The top of a delivery drone needs a removable cover that sheds rain and lifts off with the arms in place. With x right and y forward from the aircraft's centre and z from the ground, it rests on four M3 posts at (±92, −124) and (±92, 75), z 395.3, drops over a lower shell whose edge at z 340 is 324 mm wide at the tail, and ends at a tail panel at y −224 and a nose at y 205. Four arms leave at 0, 60, 120 and 180 degrees through collars with a lip 226 to 231 mm from the centre, which under the cover is an arch 58.5 mm wide at z 340.5 and up to z 365.8, with 2 mm foam tape on it; two more leave from (±198.9, −191.8), z 339, 18 degrees outward of straight aft, each in a foam ring 59.5 mm across. Antennas inside reach z 381, one 28 mm across sits outside at (0, −204), and 100 covers are needed a year.

A large, thin cover at 100 a year suits vacuum forming, which needs only a one-sided form. ASA stands sunlight and rain. The skin is 1.2 mm thick, and its flanks lean 3 degrees to release from the form.

The lower edge is trimmed at z 336, so it hangs 4 mm below the lower shell's edge, outside it with about 1 mm of gap. Water runs off past the joint, and the cover lifts straight up.

The roof is domed up to z 405, clear of the antennas. Four flat-bottomed dimples come down to the posts, each with a 3.4 mm hole. Rain stands in them some 2 mm deep, so each screw has a 9 mm sealing washer under its head. A flat at (0, −204) seats the outer antenna, over a 6 mm hole for its lead.

Stubs run out over the four collars, with room for foam tape. Over the tail arms the skin ends in half-round lips of 28 mm inside radius, which squeeze the foam rings by 1.75 mm.

The part in build123d (millimetres):

```python
"""Canopy."""

import math
from functools import cache
from build123d import *

def sin(a):
    return math.sin(math.radians(a))


def cos(a):
    return math.cos(math.radians(a))


def tan(a):
    return math.tan(math.radians(a))


MOTOR_R = 625
ARM_L, DIHEDRAL, ROOT_Z = 368, 3, 339
TAIL_SWEEP = 12  # turns the tail arms about their motors, so that their roots lie further out
HEADINGS = [0, 60, 120, 180, 240 + TAIL_SWEEP, 300 - TAIL_SWEEP]
REACH = ARM_L * cos(DIHEDRAL)
BELLY_Z, SHELL_T = 261, 1.2
BEAM_H = 12.7
PLATE_T, BLOCK_H = 1.21, 90
BEAM_Z = BELLY_Z + SHELL_T
LOW_Z = BEAM_Z + BEAM_H
DECK_Z = LOW_Z + PLATE_T
UP_Z = DECK_Z + BLOCK_H
ROOF_Z = UP_Z + PLATE_T
M3_CLEAR = 3.4
COLLAR_X1 = -26
SEAM_Z, SHELL_DRAFT, SKIRT = 338, 3, 5
LAP, LAP_STEP = 4, 2.2  # the canopy laps over the belly, and sheds the rain
SHELL_Y0 = -224
SHELL_Y1 = 205
SPACER_L, SPACERS = 28, [(x, y) for x in (-92, 92) for y in (-124, 75)]
TAIL_ROW, NOSE_ROW = (SHELL_Y0, 162, 378, 1, 8, 8), (SHELL_Y1, 70, 380, 4, 24, 20)
HULL_STEPS = 15
HULL_STEP = (SHELL_Y1 - SHELL_Y0) / HULL_STEPS
HULL_ROWS = [(SHELL_Y0 - HULL_STEP, 162, 373, 1, 8, 8), TAIL_ROW, (-180, 162, 390, 6, 15, 13), (-125, 162, 405, 16, 22, 18), (65, 162, 405, 16, 22, 18),
             (100, 158, 403, 14, 22, 18), (150, 122, 395, 9, 23, 19), NOSE_ROW, (SHELL_Y1 + HULL_STEP, 44, 371, 3, 24, 20)]
STUB_ROWS = [(-135, -62, 62, 52, 46, 2.3), (-95, -43, 43, 45, 39, 2.2), (-65, -34, 34, 37, 33, 2.1), (-35, -30.6, 30.6, 30.6, 30.6, 2), (-14, -30.3, 30.3, 30.3, 30.3, 2)]
SHOULDER_ROWS = [(-150, -75, -6, 36, 52, 2.2), (-120, -95, 20, 44, 66, 2.2), (-85, -115, 36, 47, 72, 2.3), (-45, -120, 36, 45, 71, 2.2), (-12, -120, 34, 43, 67, 2.1)]
SHOULDER_FACE, SHOULDER_R, STUB_END, NOTCH_D, NOTCH_LIP = -4.2, 6, COLLAR_X1 - 0.5, 56, 0.7
PAD_FLANK, POST_FLANK, POST_R = 20, 6, 3
WHIPS = [(222, 0, 301), (-222, 0, 301), (203, -142, 286), (-203, -142, 286)]
LANDING_EYE, BEACON, BEACON_R, LEAD_HOLE = (-181, -112, 271.5), (0, -204, 389), 14, 6
UP = (Align.CENTER, Align.CENTER, Align.MIN)
DOWN = (Align.CENTER, Align.CENTER, Align.MAX)
ROOTS = [Pos(MOTOR_R * cos(60 * k) - REACH * cos(h), MOTOR_R * sin(60 * k) - REACH * sin(h), 0) * Rot(0, 0, h) for k, h in enumerate(HEADINGS)]
CANOPY_SEATS = [(x, y, ROOF_Z + SPACER_L + SHELL_T) for x, y in SPACERS]


def oblongs(spans, r=0, plane=Plane.XY):
    """Rectangles (x0, x1, y0, y1) with corners of radius r."""
    with BuildSketch(plane) as sketch:
        for x0, x1, y0, y1 in spans:
            with Locations(((x0 + x1) / 2, (y0 + y1) / 2)):
                w, h = abs(x1 - x0), abs(y1 - y0)
                RectangleRounded(w, h, min(r, min(w, h) / 2 - 0.5)) if r else Rectangle(w, h)
    return sketch.sketch


def level(z):
    return Plane.XY.offset(z)


def row_at(rows, x):
    """The row at x on curves that pass through the given ones without overshoot, and its slopes."""
    rates = [[(v - u) / (b[0] - a[0]) for u, v in zip(a, b)] for a, b in zip(rows, rows[1:])]
    slopes = [rates[0], *([2 * p * q / (p + q) if p * q > 0 else 0 for p, q in zip(a, b)] for a, b in zip(rates, rates[1:])), rates[-1]]
    k = max(k for k in range(len(rows) - 1) if rows[k][0] <= x)
    h = rows[k + 1][0] - rows[k][0]
    t, ends = (x - rows[k][0]) / h, list(zip(rows[k], rows[k + 1], slopes[k], slopes[k + 1]))
    return ([(1 + 2 * t) * (1 - t) ** 2 * a + t * (1 - t) ** 2 * h * p + t * t * (3 - 2 * t) * b + t * t * (t - 1) * h * q for a, b, p, q in ends],
            [6 * t * (1 - t) * (b - a) / h + (1 - t) * (1 - 3 * t) * p + t * (3 * t - 2) * q for a, b, p, q in ends])


def even(rows, count):
    return [row_at(rows, rows[0][0] + (rows[-1][0] - rows[0][0]) * i / (count - 1)) for i in range(count)]


def hull_edges(row, side, wall=0, slope=(0, 0, 0), skirt=0):
    """The hull's section over (side 1) or under the seam: drafted flanks, round corners and a cambered top."""
    y, half, top, camber, r_top, r_low = row
    half -= wall * math.hypot(1, slope[1])
    high, camber, r = (top - SEAM_Z - wall * math.hypot(1, slope[2]), camber, r_top - wall) if side > 0 else (SEAM_Z - BELLY_Z - wall, 0, r_low - wall)
    lean = tan(SHELL_DRAFT)
    corner = Vector(half - lean * (high - camber), high - camber)
    down, over = Vector(lean, -1).normalized() * r, Vector(-1, 2 * camber / half).normalized() * r
    right = [Vector(half + lean * skirt, -skirt), corner + down, corner + down * 0.45, corner + over * 0.45, corner + over,
             Vector((corner.X + over.X) / 3, (4 * high - corner.Y - over.Y) / 3)]
    p = [Vector(v.X, y, SEAM_Z + side * v.Y) for v in right + [Vector(-v.X, v.Y) for v in right[::-1]]]
    return [Edge.make_line(*p[:2]), Edge.make_bezier(*p[1:5]), Edge.make_bezier(*p[4:8]), Edge.make_bezier(*p[7:11]), Edge.make_line(*p[10:])]


def widened(row, side=1):
    """A row as the canopy (side 1) has it: wider than the belly by the lap's step."""
    return (row[0], row[1] + LAP_STEP * (side > 0), *row[2:])


def closed(edges):
    return Wire([*edges, Edge.make_line(edges[-1] @ 1, edges[0] @ 0)])


def oval(x, y0, y1, high, n, side, lean=0):
    """Half a superellipse across a stub, which leans back by the draft."""
    points = []
    for a in range(0, 181, 15):
        r = (abs(cos(a)) ** n + abs(sin(a)) ** n) ** (-1 / n)
        z = (high + SKIRT) * r * sin(a) - SKIRT
        points.append(Vector(x - lean * z, (y0 + y1) / 2 + (y1 - y0) / 2 * r * cos(a), SEAM_Z + side * z))
    up = Vector(-lean, 0, side) * ((high + SKIRT) * math.pi / 12)
    return closed([Edge.make_spline(points, [up, -up], parameters=list(range(13)), scale=False)])


def oval_rows(rows, count, side, wall):
    k, flank = (3, wall - LAP_STEP) if side > 0 else (4, wall)
    return [(r[0], r[1] + flank * math.hypot(1, s[1]), r[2] - flank * math.hypot(1, s[2]), r[k] - wall * math.hypot(1, s[k]), r[5]) for r, s in even(rows, count)]


def shoulder(side, wall):
    rows = oval_rows(SHOULDER_ROWS, 14, side, wall)
    (_, y0, y1, high, n), r = rows[-1], SHOULDER_R - wall
    for a in (0, 22.5, 45, 67.5, 85):
        inset = r * (1 - cos(a))
        rows.append((SHOULDER_FACE + LAP_STEP * (side > 0) - SHOULDER_R + r * sin(a), y0 + inset, y1 - inset, high - inset, n))
    return Solid.make_loft([oval(*row, side, tan(SHELL_DRAFT)) for row in rows]).moved(ROOTS[5])


def lip_end(side):
    return SHOULDER_FACE + LAP_STEP * (side > 0) + NOTCH_LIP


def arm_lip(side, wall):
    """A boss on the shoulder's face; with its end cut off, it is the tail arm's notch"""
    r, end, foot = NOTCH_D / 2 + SHELL_T - wall, lip_end(side) + 5 - wall, side * (SEAM_Z - ROOT_Z) - SKIRT
    flank = r - foot * tan(SHELL_DRAFT)
    a, b, top, c, d = (Vector(end - h * tan(SHELL_DRAFT), y, ROOT_Z + side * h) for y, h in ((flank, foot), (r, 0), (0, r), (-r, 0), (-flank, foot)))
    arch = closed([Edge.make_line(a, b), Edge.make_three_point_arc(b, top, c), Edge.make_line(c, d)])
    return Solid.extrude(Face(arch), (SHOULDER_FACE - SHOULDER_R - end, 0, 0)).moved(ROOTS[5])


def seat(spot, r, deep, way, wall, flank=PAD_FLANK):
    """A flat seat for a fitting; way is where its flanks widen."""
    r -= wall * tan(45 - flank / 2)
    return Solid.make_cone(r, r + deep * tan(flank), deep, Plane((spot[0], spot[1], spot[2] + way * wall), z_dir=(0, 0, way)))


def post(spot, r, wall):
    """A round-edged seat that hangs from the belly."""
    cone = seat(spot, r, SEAM_Z - 10 - spot[2], 1, wall, POST_FLANK)
    return cone.fillet(POST_R - wall, cone.faces().sort_by(Axis.Z)[0].edges())


@cache
def hull_form(side, wall):
    """The solid canopy (side 1) or belly, or with a wall the room inside it."""
    body = Solid.make_loft([closed(hull_edges(widened(row, side), side, wall, slope, SKIRT)) for row, slope in even(HULL_ROWS, HULL_STEPS + 3)])
    stub = Solid.make_loft([oval(*row, side) for row in oval_rows(STUB_ROWS, 10, side, wall)])
    right = shoulder(side, wall).fuse(arm_lip(side, wall))
    limbs = [*(stub.moved(root) for root in ROOTS[:4]), right, right.mirror(Plane.YZ)]
    if side > 0:
        return body.fuse(*limbs, seat(BEACON, BEACON_R + 1, 12, -1, wall)).cut(*(seat(spot, 7, 6, 1, -wall) for spot in CANOPY_SEATS))
    return body.fuse(*limbs, post(LANDING_EYE, 14.5, wall), *(post(spot, 9, wall) for spot in WHIPS))


def shell_trim(side):
    """What is cut from a formed shell: its skirt, the two ends, and the ends of the stubs and of the tail arms' lips."""
    with BuildPart() as trim:
        with Locations((0, 0, SEAM_Z - side * LAP / 2)):
            Box(600, 600, 20, align=DOWN if side > 0 else UP)
        extrude(oblongs([(-200, 200, SHELL_Y0 - 40, SHELL_Y0), (-77, 77, SHELL_Y1, SHELL_Y1 + 40)], plane=level(SEAM_Z)), 100, both=True)
        with Locations(*(root * Pos(STUB_END + 10, 0, SEAM_Z) for root in ROOTS[:4])):
            Box(20, 72, 80)
        with Locations(*(root * Pos(lip_end(side) + 3, 0, SEAM_Z) for root in ROOTS[4:])):
            Box(6, NOTCH_D + 4, 80)
    return trim.part


CANOPY_HOLES = [(BEACON, LEAD_HOLE), *((spot, M3_CLEAR) for spot in CANOPY_SEATS)]

holes = [Pos(spot) * Cylinder(d / 2, 6) for spot, d in CANOPY_HOLES]
skin = hull_form(1, 0).cut(hull_form(1, SHELL_T), shell_trim(1), *holes)
with BuildPart() as canopy:
    add(skin)

result = canopy.part
```
